A domed cover closes the gear room of a robot's wrist, which is partly filled with oil. Seal the flat joint between cover and wrist arm. Positions (u, v) lie in the joint, with u from the cover's narrow end along its middle line.

- Cover outline, symmetrical about v = 0: half-widths of 32, 54, 67, 72 and 63 mm at u = 20, 60, 100, 120 and 150; rounded end at u = 189.
- The gear room opens round (121, 0), about 104 mm across, with rounded lobes of about 16 mm reaching to (84, 38) and (84, −30).
- An M16 oil plug in the cover passes through the joint at (90, 41), into a relief 18 mm across.
- Nine M4 screws: (34, 26), (27, 8), (33, −24), (110, ±62), (153, ±52), (181, ±20).
- The wrist turns every way up, so oil reaches the whole joint.
- 300 a year.

Oil stands against this joint in every position, so I want a wide unbroken land and a rubber that oil doesn't attack: NBR sheet, 1 mm thick.

The outline follows the cover. For the opening I draw one smooth line round everything that must pass. It is a circle of 104 mm for the gears, drawn out to an 18 mm round at (90, 41) and another at (84, −30). The first clears the oil plug and most of the lobe beside it. A separate hole for the plug would break into the circle, as its centre lies 51.4 mm from (121, 0), and would leave two sharp points of rubber, which could tear and drop into the gears.

About 14 mm of rubber remains between opening and outline beside the plug. The land is narrowest at the screws at (153, ±52), where about 7 mm keeps the oil from the screw hole, and so from a way out under the screw's head. Nine 4.5 mm holes take the screws and locate the gasket on the slanted joint while the cover goes on.

The shape has no straight edge to speak of, which makes no difference to a laser and saves a die.

The part in FreeCAD (millimetres):

```python
"""Wrist gasket."""

import math
import FreeCAD as App
import Part
from FreeCAD import Vector

CLEAR = {3: 3.4, 4: 4.5, 5: 5.5, 6: 6.6, 8: 9, 10: 11, 12: 13.5, 16: 18}
GASKET_T = 1
FRONT_X = 615
CROWN_Y, EAVES_Y, HALF_H = -145, -108, 74.8
WRIST_INNER_Y = -72
DOME_X = 824
SEAM_X, SEAM_ANGLE = 718, 18
CAP_SCREWS = [(34, 26), (27, 8), (33, -24), (110, 62), (110, -62), (153, 52), (153, -52), (181, 20), (181, -20)]  # along the seam's plane, z
CAP_PLUG = (90, 41)
CAP_ROOM = (121, 0, 52)
PLUG_ROOM_D = 18


def belt(discs):
    """The face inside an outline: a list of discs (u, v, r) that a belt runs round, anticlockwise."""
    ways = [math.atan2(b[1] - a[1], b[0] - a[0]) - math.acos((a[2] - b[2]) / math.dist(a[:2], b[:2])) for a, b in zip(discs, discs[1:] + discs[:1])]

    def on(disc, way):
        return Vector(disc[0] + disc[2] * math.cos(way), disc[1] + disc[2] * math.sin(way), 0)

    edges = []
    for disc, after, come, go in zip(discs, discs[1:] + discs[:1], ways[-1:] + ways, ways):
        turn = (go - come) % math.tau
        edges.append(Part.Arc(on(disc, come), on(disc, come + turn / 2), on(disc, go)).toShape())
        edges.append(Part.LineSegment(on(disc, go), on(after, go)).toShape())
    return Part.Face(Part.Wire(edges))


def arched(x, points, middle):
    """A face across the forearm at x: lines through the points (y, z), closed by an arc over the middle."""
    points = [Vector(x, *p) for p in points]
    arc = Part.Arc(points[-1], Vector(x, *middle), points[0]).toShape()
    return Part.Face(Part.Wire(Part.makePolygon(points).Edges + [arc]))


def wrist_skin():
    """The arch of the forearm carried on, and closed by a dome."""
    half, crown, eaves = HALF_H - 2, CROWN_Y, EAVES_Y
    radius = (half**2 + (eaves - crown) ** 2) / (2 * (eaves - crown))
    haunch = (crown + radius - math.sqrt(radius**2 - half**2 / 4), half / 2)
    foot = (WRIST_INNER_Y, half + 1.2)
    points = [(eaves, -half), (foot[0], -foot[1]), foot, (eaves, half)]
    arch = arched(FRONT_X - 6, points, (crown, 0)).extrude(Vector(DOME_X - FRONT_X + 6, 0, 0))
    points = [(crown, 0), (foot[0], 0), foot, (eaves, half)]
    dome = arched(DOME_X, points, haunch).revolve(Vector(DOME_X, 0, 0), Vector(0, 1, 0), 180)
    return arch.fuse(dome).removeSplitter()


SEAM = App.Placement(
    Vector(SEAM_X, CROWN_Y, 0),
    App.Rotation(Vector(0, 0, 1), SEAM_ANGLE) * App.Rotation(Vector(1, 0, 0), 90),
)

skin = wrist_skin().transformed(SEAM.inverse().toMatrix())
section = Part.makePlane(400, 400, Vector(-100, -200, GASKET_T / 2)).common(skin).Faces[0]
gasket = section.translated(Vector(0, 0, -GASKET_T / 2)).extrude(Vector(0, 0, GASKET_T))

room = belt([CAP_ROOM, (*CAP_PLUG, PLUG_ROOM_D / 2), CAP_ROOM, (84, -30, 9)]).extrude(Vector(0, 0, GASKET_T))
screws = [Part.makeCylinder(CLEAR[4] / 2, GASKET_T, Vector(u, v, 0)) for u, v in CAP_SCREWS]
gasket = gasket.cut([room, *screws])

result = gasket
Part.show(result)
```
